Link between a robot's shoulder and elbow, 120 a year. Datum: shoulder axis (Z); the elbow axis is parallel at X 255. Sizes in mm.

- Shoulder gear: output face at Z 89, spigot 60, sixteen M4 threads on 77 and, midway between two of them, a 4 mm dowel hole. A 19 mm sheath leaves the centre, bent at 20 radius, and may replace one screw.
- Gear screws fill radius 55 to Z 87. Two 16 mm buffers, radius 64, 231° and 336° from forward, end at Z 82. The arm turns −30° to 180°, then strikes them above Z 76, 5 kN each.
- Elbow gear: hangs from Z 66 toward −Z, pilot 60, twelve M3 on 84.
- Elbow motor: 60 square, 97 long, its body toward −Z, 123 from the elbow axis. Its plate: Z 71, four M4 at (±40, ±24) from the motor's axis, along and across the belt.
- Elbow buffer: 10 mm pin, 18 deep from the −Z side at (201, 19), 3.5 kN.
- Keep clear, also while the shoulder's buffers give 7 mm and the elbow's 4: the shoulder's column, Z −43 to 58, its front 68 forward of the shoulder axis; and the elbow's collar, 113 across and centred on Z 0, which ends 82 along the forearm. The forearm folds to −143° from X, and its axis then passes the elbow axis at 20, on the side away from the link.
- Zeroing: a 5 mm gauge pin enters the shoulder at radius 58, 350° from forward, with the arm at 110°. Another enters the elbow, at radius 54 from its axis, 300° from the forearm, with 75° between the links.
- Peak torque: 330 N m from the waist, 204 from the shoulder.
- A separate cover may close the +Z side.

The link must join two gears and house a motor that reaches far below them. From solid it would start as a block of about 19 kg, so I sand-cast it in A356, treat it to T6 and mill the seats.

It is a trough with 5 mm walls, open toward +Z, so the motor goes in from there with its belt. A belly down to Z −34 holds the motor. The shank is cranked by 32.5°.

The root takes the waist's torque as bending across its thin direction, so it is 25 mm thick. Fifteen M4 screws are sunk 7 mm into it, and the sheath takes the sixteenth place, in a groove with a round floor. At the elbow an 18 mm floor carries twist from the head into the belly and gives the buffer pin its depth.

Behind the root the casting is cut back to Z 87 within radius 75, clear of the buffers, and to Z 89 within radius 56.5, clear of the gear's screws. One rib reaches down to Z 76, and each of its flanks meets one buffer.

The model, in CadQuery:

```python
"""Upper arm."""

import math
import cadquery as cq

UPPER_ARM = 255  # J2 to J3
WALL = 5
DRAFT = 1
STOCK = 2
CAST_FILLET = 3
LEAD_IN = 0.5
PRESS = 0.02
METRIC = {3: (0.5, 2.5, 3.4, 6.5), 4: (0.7, 3.3, 4.5, 8), 5: (0.8, 4.2, 5.5, 10)}  # pitch, core, clear, sink
GEAR_25 = dict(face=23, out_pcd=77, out_n=16, out_m=4, spigot=60)
GEAR_20 = dict(od=95, pcd=84, n=12, m=3, pilot=60)
SPIGOT_H = 2.5
J3_PITCH, J3_SMALL, J3_LARGE, J3_BELT = 3, 32, 44, 120  # teeth of both pulleys and the belt
STOP_PIN_D = 10
BUFFER_STRUCK = 10
ZERO_D = 5
DIAMOND_SHANK_D, DIAMOND_SHANK_L = 5, 5
DIAMOND_FLOOR = 0.2
ARM_CLIP_M = 5


def polar(r, angle):
    return r * math.cos(math.radians(angle)), r * math.sin(math.radians(angle))


def ring(pcd, n, start=0):
    return [polar(pcd / 2, start + 360 * k / n) for k in range(n)]


def shifted(points, dx, dy=0):
    return [(x + dx, y + dy) for x, y in points]


def turned(points, angle):
    c, s = polar(1, angle)
    return [(c * x - s * y, s * x + c * y) for x, y in points]


def both_sides(*points):
    return [(x, side * y) for x, y in points for side in (1, -1)]


def j3_centres():
    """Distance from the reducer to the motor at which the belt is taut."""
    big, small, c = J3_LARGE * J3_PITCH / (2 * math.pi), J3_SMALL * J3_PITCH / (2 * math.pi), 100
    for _ in range(20):
        a = math.asin((big - small) / c)
        c = (J3_BELT * J3_PITCH - big * (math.pi + 2 * a) - small * (math.pi - 2 * a)) / (2 * math.cos(a))
    return c


J2_SEAT = 66
J2_LUG_ANGLES, J2_LUG_END = (14.5, 42.5), J2_SEAT + BUFFER_STRUCK  # a rib behind the upper arm's root; each flank meets one buffer
HUB_R, HEAD_R, SHANK_LOW, SHANK_HIGH = 51, 56, 37, 42  # the shanks by their half widths
LOW_ANGLE, HIGH_ANGLE, KNEE_R = 19.5, -13, 50
HUB_BACK, ARM_FACE, ARM_BACK = J2_SEAT + GEAR_25["face"], 114, 64
HUB_CLEAR, HUB_FACE_R, HUB_BORE, HUB_BOLT_SUNK = 75, 56.5, 27, 7
ZERO_FORK_ANGLE, ZERO_FORK_T, ZERO_SLOT = 240, 10, (3, 20, ZERO_D, 2.45)
COVER_SCREW_IN = 6
CHIN_EASE = 10  # the belly's corner toward the elbow's collar is so much rounder, for the stroke of the fold's stop
BELLY = ((ARM_BACK + 4, 78, 66, 1, 0), (56, 78, 78, 1.3, 0), (46, 79, 83, 3.3, CHIN_EASE), (-34, 80.5, 84.5, 4.7, CHIN_EASE))
BELLY_EASE = 23  # its corner toward the column is so much rounder, for the stroke of the forward stop
J3_SEAT, J3_WALL, J3_MOTOR_FACE, J3_BRACKET_END, J3_PLATE_SLOTS = 66, 10, 71, 54, both_sides((-40, 24), (40, 24))
J3_STOP_R = 57
J3_STOP_ANGLE = -6.5
J3_ZERO_R = 54
J3_ZERO_ARM = 28
HEAD_FLOOR, HEAD_FLOOR_END = 82, 73  # a thick floor takes the twist from the head to the belly
HUB_CAP_SCREWS = ring(46, 4, 45)
BRIDGE_SCREWS = [(60, 13), *both_sides((49, 13))]
TUNNEL_W = 19.05
HUB_RUN = 110.5
HUB_BEND = 20
SHEATH_START = 87
ARM_CLIP_POST, ARM_CLIP_SEAT = (62, -29), 108  # on the high shank
ARM_RACK_X = 118
ARM_RACK_SCREWS = both_sides((-6, 35.5))


def on_low_shank(*points):
    """Points given along and across the shank that leaves J2."""
    return turned(points, LOW_ANGLE)


def on_high_shank(*points):
    """Points given along and across the shank that leaves J3, along it toward the knee."""
    return shifted(turned(points, 180 + HIGH_ANGLE), UPPER_ARM)


ARM_SCREWS = (on_low_shank(*both_sides((79, SHANK_LOW - COVER_SCREW_IN)))
              + on_high_shank((COVER_SCREW_IN - HEAD_R, 0), *both_sides((46, SHANK_HIGH - COVER_SCREW_IN)), (131, COVER_SCREW_IN - SHANK_HIGH)))
HUB_TURN = LOW_ANGLE - 180 / GEAR_25["out_n"]  # the leads cross the bolt circle in place of the first screw
HUB_BOLTS = turned(ring(GEAR_25["out_pcd"], GEAR_25["out_n"], 180 / GEAR_25["out_n"]), HUB_TURN)[1:]
UP, DOWN = (0, 0, 0), (180, 0, 0)  # the ways of round features, as turns
SLOPE = math.tan(math.radians(DRAFT))


def at_z(z, points):
    return [(x, y, z) for x, y in points]


def stamp(points, way, profile):
    """A round feature at each point; its profile (radius, depth) runs along way."""
    body = (
        cq.Workplane("XZ")
        .polyline([(0, profile[0][1]), *profile, (0, profile[-1][1])])
        .close()
        .revolve(360, (0, 0, 0), (0, 1, 0))
        .val()
    )
    return cq.Workplane("XY").newObject([body.moved(cq.Location(point, way)) for point in points])


def drilled(points, way, d, depth):
    return stamp(points, way, ((d / 2, 0), (d / 2, depth)))


def seat(points, way, d, depth):
    """A bore for a pilot or a bearing, with its lead-in."""
    return stamp(points, way, ((d / 2 + LEAD_IN, 0), (d / 2, LEAD_IN), (d / 2, depth)))


def tapped(points, way, m, depth):
    """A blind thread; the core hole runs three pitches further."""
    pitch, core, _, _ = METRIC[m]
    return stamp(points, way, ((m / 2, 0), (m / 2, depth), (core / 2, depth), (core / 2, depth + 3 * pitch)))


def counterbored(points, way, m, sunk, depth):
    _, _, clear, wide = METRIC[m]
    return stamp(points, way, ((wide / 2, 0), (wide / 2, sunk), (clear / 2, sunk), (clear / 2, depth)))


def boss(points, way, d, length):
    """A cast boss, d across at its top face, that widens along way."""
    return stamp(points, way, ((d / 2, 0), (d / 2 + 1.5 * SLOPE * length, length)))


def prism(face, start, end, draft=0):
    """Extrudes a face between two heights; with draft it narrows toward the end."""
    near = far = face.outerWire()
    if draft:
        far = near.offset2D(-abs(end - start) * math.tan(math.radians(draft)), "intersection")[0]
    return cq.Workplane(obj=cq.Solid.makeLoft([near.translate((0, 0, start)), far.translate((0, 0, end))], True))


def cored(face, mouth, floor, draft=0):
    """The room of a cast pocket, with a fillet round its floor."""
    return prism(face, mouth, floor, draft).faces("<Z").edges().fillet(CAST_FILLET)


def merged(shape):
    """The one face that a boolean of flat faces leaves."""
    return shape.clean().Faces()[0]


def rounded(face, r, *points):
    """Rounds the corners of a face that lie at the points."""
    vertices = [min(face.Vertices(), key=lambda v: math.dist(v.toTuple()[:2], point)) for point in points]
    return face.fillet2D(r, vertices)


def blended(face, r):
    """Rounds all convex corners of a face."""
    for d in (-r, r):
        face = merged(cq.Face.makeFromWires(face.outerWire().offset2D(d)[0]))
    return face


def outline(*points):
    """A face from points (x, y) or (x, y, corner radius)."""
    face = cq.Face.makeFromWires(cq.Wire.makePolygon([cq.Vector(p[0], p[1], 0) for p in points], close=True))
    for x, y, r in (p for p in points if len(p) > 2):
        face = rounded(face, r, (x, y))
    return face


def oblong(x0, x1, y0, y1, r=0):
    return outline(*[(x, y, r) if r else (x, y) for x, y in ((x0, y0), (x1, y0), (x1, y1), (x0, y1))])


def disc(r, centre=(0, 0)):
    return cq.Face.makeFromWires(cq.Wire.makeCircle(r, cq.Vector(centre[0], centre[1], 0), cq.Vector(0, 0, 1)))


def with_bosses(room, points, r, blend):
    """The outline of a pocket, less the bosses that stand in its wall."""
    return blended(merged(room.cut(*[disc(r, point) for point in points])), blend)


def shanks(start, stop, inset, corner=None, ease=0):
    """The cranked band, from start beyond J2 to stop short of J3; with a corner radius it starts at the inside of the knee."""
    low, high, bend = SHANK_LOW - inset, SHANK_HIGH - inset, math.radians(LOW_ANGLE - HIGH_ANGLE)
    knee = UPPER_ARM * math.sin(math.radians(-HIGH_ANGLE)) / math.sin(bend)
    past = (high - low * math.cos(bend)) / math.sin(bend)
    a, b, c, d, cut = on_low_shank((start, -low), (knee - past, -low), (knee + past, low), (start, low), (start, (knee - past - start) * math.tan(bend) - low))
    e, f = on_high_shank((stop, high), (stop, -high))
    if corner:
        return outline((*cut, corner + BELLY_EASE), (*e, corner + ease), (*f, corner), (*c, KNEE_R - inset), (*d, corner))
    return outline(a, (*b, KNEE_R + inset), e, f, (*c, KNEE_R - inset), d)


def arm_outline(start=0, inset=0):
    """With the hub if it starts at J2, else cut square with round corners."""
    hub, head, low, high = HUB_R - inset, HEAD_R - inset, SHANK_LOW - inset, SHANK_HIGH - inset
    face = merged(shanks(0, 0, inset).fuse(disc(head, (UPPER_ARM, 0)), disc(hub)))
    necks = (on_low_shank(*both_sides((math.sqrt(hub**2 - low**2), low)))
             + on_high_shank(*both_sides((math.sqrt(head**2 - high**2), high))))
    face = rounded(face, 30 + inset, *necks)
    if start:
        root = oblong(-HUB_R - 1, start, -HUB_R - 1, HUB_R + 1).rotate((0, 0, 0), (0, 0, 1), LOW_ANGLE)
        face = blended(merged(face.cut(root)), WALL)
    return face


J3_PLATE_SCREWS = on_high_shank(*shifted(J3_PLATE_SLOTS, j3_centres()))
RACK_SCREWS = on_high_shank(*shifted(ARM_RACK_SCREWS, ARM_RACK_X))


def j2_lug():
    wedge = outline((0, 0), *[polar(HUB_CLEAR + 6, angle) for angle in J2_LUG_ANGLES])
    lug = merged(wedge.cut(disc(HUB_FACE_R + 1)))
    return lug.fillet2D(2, lug.Vertices())


def from_j3(face):
    """Places a face that is drawn along and across the high shank."""
    return face.rotate((0, 0, 0), (0, 0, 1), 180 + HIGH_ANGLE).translate((UPPER_ARM, 0, 0))


def plate_bracket(side):
    """In the belly's corner, under one of the motor plate's rear screws."""
    x, y = j3_centres() + 60, side * 44
    return from_j3(oblong(x - 26, x + 26, y - 26, y + 26, 6))


def head_floor():
    return from_j3(merged(oblong(HEAD_R / 2, HEAD_FLOOR_END, -HEAD_R, HEAD_R).cut(disc(GEAR_20["od"] / 2 - 1))))


def zero_fork(start, end, width, r):
    """Guides the gauge pin into the shoulder's zero hole."""
    return oblong(HUB_R + start, HUB_R + end, -width / 2, width / 2, r).rotate((0, 0, 0), (0, 0, 1), ZERO_FORK_ANGLE)


def upper_arm_skin():
    sections = [shanks(start, stop, inset, 12, ease).outerWire().translate((0, 0, z)) for z, start, stop, inset, ease in BELLY]
    belly = cq.Workplane(obj=cq.Solid.makeLoft(sections, True)).faces("<Z").edges().fillet(7)  # holds the J3 motor
    back = HUB_BACK - STOCK
    return (
        prism(arm_outline(), ARM_FACE, ARM_BACK, DRAFT)
        .faces("<Z").edges().fillet(3)
        .cut(stamp([(0, 0, 0)], UP, ((HUB_CLEAR + 1, ARM_BACK - 1), (HUB_CLEAR, back - CAST_FILLET), (HUB_CLEAR - CAST_FILLET, back))))
        .union(prism(j2_lug(), back, J2_LUG_END, DRAFT))
        .cut(drilled([(0, 0, HUB_BACK)], DOWN, 2 * HUB_FACE_R, STOCK))
        .union(prism(zero_fork(-5, 9, 14, 1.5), ARM_FACE, ARM_FACE - ZERO_FORK_T, DRAFT))
        .union(belly)
    )


def upper_arm_room():
    pocket = with_bosses(arm_outline(HUB_CLEAR + WALL, WALL), ARM_SCREWS[2:] + RACK_SCREWS, 4, 4)
    clip_posts = on_high_shank(ARM_CLIP_POST, (ARM_CLIP_POST[0], WALL - SHANK_HIGH))
    belly, mouth = (BELLY[2][1] + WALL, BELLY[2][2] + WALL, 8, 6), J3_MOTOR_FACE + 4
    return (
        cored(pocket, ARM_FACE, ARM_BACK + WALL, 1.5 * DRAFT)
        .cut(boss(at_z(ARM_FACE, ARM_SCREWS[:2]), DOWN, 12, ARM_FACE - ARM_BACK))
        .cut(boss(at_z(ARM_CLIP_SEAT, clip_posts), DOWN, 12, ARM_CLIP_SEAT - ARM_BACK))
        .cut(boss([(UPPER_ARM, 0, J3_SEAT + J3_WALL)], DOWN, 2 * HEAD_R + 18, J3_WALL))
        .cut(prism(head_floor(), ARM_BACK, HEAD_FLOOR, 1.5 * DRAFT))
        .union(cored(shanks(*belly, CHIN_EASE), mouth, BELLY[-1][0] + WALL, DRAFT))
        .union(prism(shanks(*belly), mouth, J3_BRACKET_END, DRAFT))  # round the motor's flange
        .cut(prism(plate_bracket(1), J3_BRACKET_END, ARM_BACK + WALL, DRAFT))
        .cut(prism(plate_bracket(-1), J3_BRACKET_END, ARM_BACK + WALL, DRAFT))
        .cut(boss(at_z(J3_MOTOR_FACE, J3_PLATE_SCREWS), DOWN, 10, 8))
    )


def sheath_bed():
    """A groove with a round floor, which follows the inside of the bend."""
    r = TUNNEL_W / 2
    path = (
        cq.Workplane("XZ")
        .moveTo(0, SHEATH_START)
        .lineTo(0, HUB_RUN - HUB_BEND)
        .tangentArcPoint((HUB_BEND, HUB_BEND))
        .lineTo(HUB_CLEAR + 2 * WALL, HUB_RUN)
        .wire()
    )
    return (
        cq.Workplane("XY", origin=(0, 0, SHEATH_START))
        .moveTo(-r, -r)
        .lineTo(0, -r)
        .threePointArc((r, 0), (0, r))
        .lineTo(-r, r)
        .close()
        .sweep(path)
    )


head = (UPPER_ARM, 0, J3_SEAT)
hub_dowel = turned([(GEAR_25["out_pcd"] / 2, 0)], HUB_TURN + 180)
flange_bolts = on_high_shank(*ring(GEAR_20["pcd"], GEAR_20["n"], 180 / GEAR_20["n"]))
j3_stop = on_high_shank(polar(J3_STOP_R, J3_STOP_ANGLE))
j3_zero_hole = on_high_shank(polar(J3_ZERO_R, J3_ZERO_ARM))

result = (
    upper_arm_skin()
    .cut(upper_arm_room())
    .cut(seat([(0, 0, HUB_BACK)], UP, GEAR_25["spigot"], SPIGOT_H))
    .cut(drilled(at_z(HUB_BACK, hub_dowel), UP, DIAMOND_SHANK_D - PRESS, DIAMOND_SHANK_L + DIAMOND_FLOOR))
    .cut(drilled([(0, 0, HUB_BACK)], UP, HUB_BORE, ARM_FACE - HUB_BACK))
    .cut(sheath_bed().rotate((0, 0, 0), (0, 0, 1), LOW_ANGLE))
    .cut(counterbored(at_z(ARM_FACE, HUB_BOLTS), DOWN, GEAR_25["out_m"], HUB_BOLT_SUNK, ARM_FACE - HUB_BACK))
    .cut(prism(zero_fork(*ZERO_SLOT), HUB_BACK, ARM_FACE))
    .cut(tapped(at_z(ARM_FACE, ARM_SCREWS), DOWN, 3, 9))
    .cut(tapped(at_z(ARM_FACE, on_low_shank(*HUB_CAP_SCREWS, *BRIDGE_SCREWS) + RACK_SCREWS), DOWN, 3, 7))
    .cut(tapped(at_z(ARM_CLIP_SEAT, on_high_shank(ARM_CLIP_POST)), DOWN, ARM_CLIP_M, 9))
    .cut(drilled([head], DOWN, GEAR_20["od"] + 2, 5))
    .cut(seat([head], UP, GEAR_20["pilot"], J3_WALL))
    .cut(drilled(at_z(J3_SEAT, flange_bolts), UP, GEAR_20["m"], J3_WALL))
    .cut(drilled(at_z(ARM_BACK, j3_stop), UP, STOP_PIN_D, HEAD_FLOOR - ARM_BACK))
    .cut(drilled(at_z(ARM_BACK, j3_zero_hole), UP, ZERO_D, HEAD_FLOOR - ARM_BACK))
    .cut(tapped(at_z(J3_MOTOR_FACE, J3_PLATE_SCREWS), DOWN, 4, 9))
)
```
